We need the centre section of a small waterproof servo's body, 20,000 a year. Heights count from the servo's base, x from the body's centre.

It fills heights 4.5 to 24 between two covers and drops through a 41 × 20.5 mm tray opening. A motor 16 mm across stands at x = -10.2, from 3 to 22, and sheds 2.6 W into this part.

Spigots of 37.8 × 17.8 mm, corner radius 1.5, enter both ends: a gear plate from above down to 22, and the bottom cover's lip up to 5.9. The plate must not rest on this part. A ring of 0.5 mm cord round each spigot has to seal.

A circuit board with the spigot's outline, notched at the screws, from x = -4 to the cable end, comes in from below and stops with its top at 8.5. Four 1.7 mm screws pass at x = ±17.4, y = ±7.4. For a sensor and its holder, keep x = 0 to 15 clear over a width of 17.4 mm, and x = 15 to 17 over the middle 10 mm.

Heat and a constant section settle it: 6063-T6, extruded, sawn, machined at both ends to 19.5 mm and anodised.

The motor's cradle is part of the profile. It comes out of the die at 15.6 mm and is bored to 16.05, which leaves 0.025 mm round the can for a short heat path. It holds the motor over 13.4 mm of its length.

Round the board's room the outer wall is 1.2 mm. At the cable end the screws run in channels that open into the board's room, so the die needs no separate 1.9 mm core. At the motor end they pass through a slot beside the cradle.

The upper rebate ends at 21.9, 0.1 below the gear plate. The lower one ends at 8.5, where the board stops on the ends of the cradle and the channels.

Each mouth has a gland 0.6 wide and 0.38 deep, which squeezes the cord by 24%. That leaves a thin land of 0.45 mm outside.

The model, in build123d:

```python
"""Middle case."""

import math
from collections import namedtuple
from build123d import *

LENGTH = 40
WIDTH = 20
CORNER_R = 1.5
CASE_Z0, CASE_Z1 = 4.5, 24  # the two ends of the aluminium
DECK_T = 2  # the top of the deck's plate is level with the aluminium's end
DECK_Z = CASE_Z1 - DECK_T
CENTRE_X = -1.2
SCREW_X, SCREW_Y = 17.4, 7.4  # long screws, which pass inside the case seals
SCREW_HOLE = 1.9
SIDES = (1, -1)
Gear = namedtuple("Gear", "module teeth shift tip")
SMALL_PINION, LARGE_WHEEL = Gear(0.3, 10, 0.45, 3.76), Gear(0.3, 50, -0.45, 15.33)  # first and third stage
MOTOR_X = CENTRE_X - SMALL_PINION.module * (SMALL_PINION.teeth + LARGE_WHEEL.teeth) / 2
CASE_WALL, REBATE_WALL = 1.2, 1.05
REBATE_L, REBATE_W = LENGTH - 2 * REBATE_WALL, WIDTH - 2 * REBATE_WALL
REBATE_R = REBATE_W / 2 - SCREW_Y
DECK_FLOAT = 0.1  # under the deck, which hangs on the top screws, so that the cover seats on the aluminium alone
REBATE_Z, LEDGE_Z = DECK_Z - DECK_FLOAT, 8.5  # floors of the upper and the lower rebate
GLAND_W = 0.6
GLAND_H = 0.38
CRADLE_D, CRADLE_RAW, CRADLE_OUT = 16.05, 15.6, 18.5  # bored, as extruded, outside
END_SLOT, CHANNEL_WALL, CHANNEL_MOUTH = 2.5, 1.1, 1.4


def level(z):
    return Plane.XY.offset(z)


def case_profile():
    """The extrusion: a thin sleeve with the motor's cradle and two screw channels"""
    room_l, room_w, hole_r = LENGTH - 2 * CASE_WALL, WIDTH - 2 * CASE_WALL, SCREW_HOLE / 2
    with BuildSketch() as board_room:
        with Locations((MOTOR_X, 0)):
            Rectangle(room_l / 2 - MOTOR_X, room_w, align=(Align.MIN, Align.CENTER))
            Circle(CRADLE_OUT / 2, mode=Mode.SUBTRACT)
        fillet(board_room.vertices().group_by(Axis.X)[0], 1)
        for side in SIDES:
            with Locations((SCREW_X, side * SCREW_Y)):
                Circle(hole_r + CHANNEL_WALL, mode=Mode.SUBTRACT)
                Circle(hole_r)
                Rectangle(4, CHANNEL_MOUTH, rotation=side * 45, align=(Align.MAX, Align.CENTER))
        lips = [v for v in board_room.vertices() if abs(math.hypot(v.X - SCREW_X, abs(v.Y) - SCREW_Y) - hole_r - CHANNEL_WALL) < 0.01]
        fillet(lips, 0.4)
    with BuildSketch() as motor_room:
        with Locations(((END_SLOT - room_l) / 2, 0)):
            RectangleRounded(END_SLOT, room_w, hole_r)
        with Locations((MOTOR_X, 0)):
            Circle(CRADLE_RAW / 2)
        fillet([v for v in motor_room.vertices() if abs(v.X - END_SLOT + room_l / 2) < 0.01 and abs(v.Y) < room_w / 2 - 2], 0.4)
    with BuildSketch() as profile:
        RectangleRounded(LENGTH, WIDTH, CORNER_R)
        add([board_room.sketch, motor_room.sketch], mode=Mode.SUBTRACT)
    return profile.sketch


with BuildPart() as case:
    extrude(case_profile().moved(Pos(0, 0, CASE_Z0)), CASE_Z1 - CASE_Z0)
    with Locations((MOTOR_X, 0, CASE_Z1)):
        Hole(CRADLE_D / 2)
    for end, floor in ((CASE_Z1, REBATE_Z), (CASE_Z0, LEDGE_Z)):  # rebates and seal glands
        with BuildSketch(level(end)):
            RectangleRounded(REBATE_L, REBATE_W, REBATE_R)
        extrude(amount=floor - end, mode=Mode.SUBTRACT)
        with BuildSketch(level(end)):
            RectangleRounded(REBATE_L + 2 * GLAND_W, REBATE_W + 2 * GLAND_W, REBATE_R + GLAND_W)
        extrude(amount=math.copysign(GLAND_H, floor - end), mode=Mode.SUBTRACT)

result = case.part
```
